Each of the two drive wheels of a small drawing robot needs a hub, 40,000 a year, that carries a rubber tyre 12 mm wide and 32 mm across, with a rib 5 mm wide and 1.2 mm high round its inside. Along the axle, outward from the middle of the tread, the gearmotor's face is at -11 mm with a pilot 1.5 mm high, and its 5 mm shaft ends at -1 mm, with two flats 3 mm apart over the last 6 mm. A fixed half-round saddle, 9.1 mm across inside and about 13.5 mm outside, lies over the shaft from the motor's face to +2 mm. The motor gives at most 0.034 N m and the wheel normally carries 1 N, but a child leaning on the toy can put 50 N on it, which the motor's shaft should not bear.

Normal running asks little of this wheel; the 50 N lean shapes it. The hub has a journal 9.0 mm across that sits over the shaft and inside the saddle, which reaches past the middle of the tread. That is the size of the gearmotor's pilot, which seats in the same saddle. With the pilot pushed up against the saddle as the gearmotor is screwed on, the journal lies against it too, and the shaft is spared most of the bending. A journal 8.8 mm across would still run 0.1 mm clear and land too late: 50 N bends the brass shaft by only 50 × 11³ / (3 × 100,000 × 9.9) = 0.02 mm, so unless play in the gearmotor's bearings closed the other 0.08 mm, the shaft would bear the whole load. At 1 N the rubbing costs about 0.001 N m of the motor's 0.034.

Acetal slides well on other plastics without oil, and injection moulding gives journal, rim and bore in one shot. A 2 mm disc at the outer side joins journal and rim and leaves a deep ring-shaped recess for the saddle, with 0.4 mm between disc and saddle.

The shaft's flats carry the torque. Four small ribs in the bore stand 0.08 mm into them, so the wheel presses on without play or a screw.

The rim is 20 mm across and 10 mm wide. A groove 5 mm wide and 1.2 mm deep keeps the tyre from walking off sideways in turns.

The part in build123d (millimetres):

```python
"""Wheel."""

import math
from build123d import *

DRAFT = 1.0
PIN_DRAFT = 0.6
CRUSH_RIB = 0.5
WHEEL_X = 43.5
HUB_D, HUB_WIDTH, GROOVE_D, GROOVE_WIDTH, JOURNAL_D = 20, 10, 17.6, 5, 9.0  # the journal is as wide as the gearmotor's pilot, which seats in the same saddle
HUB_CRUSH = 0.08  # how far each rib in the hub stands into a flat of the stepper's shaft
MOTOR_X = 32.5  # the gearmotor's face; like WHEEL_X, it is measured from the robot's middle
PILOT_LENGTH = 1.5
SHAFT_D, SHAFT_FLATS, SHAFT_LENGTH, FLAT_LENGTH = 5, 3, 10, 6
UP = (0, 0, 1)
DOWN = (0, 0, -1)


def rise(length, angle=DRAFT):
    return length * math.tan(math.radians(angle))


def peg(at, d, length, way=UP, draft=PIN_DRAFT):
    """A boss or a cored hole: d across at its start, widening along way by its draft."""
    plane = Plane(at, z_dir=way)
    return Solid.make_cone(d / 2, d / 2 + rise(length, draft), length, plane) if draft else Solid.make_cylinder(d / 2, length, plane)


def pilot(at, d, length, way=UP):
    """A cored hole, which narrows from its mouth."""
    return peg(at, d, length, way, -PIN_DRAFT)


def shaft_section(less=0.0):
    with BuildSketch() as sketch:
        Circle((SHAFT_D - less) / 2)
        Rectangle(SHAFT_D + 1, SHAFT_FLATS - less, mode=Mode.INTERSECT)
    return sketch.sketch


rim, groove, half, journal = HUB_D / 2, GROOVE_D / 2, HUB_WIDTH / 2, JOURNAL_D / 2
face = MOTOR_X - WHEEL_X
inner, end = face + PILOT_LENGTH + 0.3, face + SHAFT_LENGTH
with BuildPart() as wheel:
    with BuildSketch(Plane.XZ):
        Polygon(
            (0, half - 0.6), (rim - 2.6, half - 0.6), (rim - 2, half), (rim - 0.4, half), (rim, half - 0.4),
            (rim, GROOVE_WIDTH / 2), (groove, GROOVE_WIDTH / 2), (groove, -GROOVE_WIDTH / 2), (rim, -GROOVE_WIDTH / 2), (rim, -half + 0.4),
            (rim - 0.4, -half), (groove - 1.4, -half), (groove - 1.5, half - 2.6), (journal, half - 2.6), (journal - rise(half - 2.6 - inner, 0.5), inner), (0, inner), align=None)
    revolve(axis=Axis.Z)
    add([peg((0, 0, end - FLAT_LENGTH), SHAFT_D + 0.1, 3, DOWN, 5), pilot((0, 0, end), SHAFT_FLATS - 0.4, half - 2.6 - end)], mode=Mode.SUBTRACT)
    with BuildSketch(Plane.XY.offset(end)):  # four ribs crush on the two flats of the stepper's shaft
        add(shaft_section(-0.04))
        with GridLocations(2, SHAFT_FLATS + 2 * (CRUSH_RIB - HUB_CRUSH), 2, 2):
            Circle(CRUSH_RIB, mode=Mode.SUBTRACT)
    extrude(amount=-FLAT_LENGTH, mode=Mode.SUBTRACT)

result = wheel.part
```
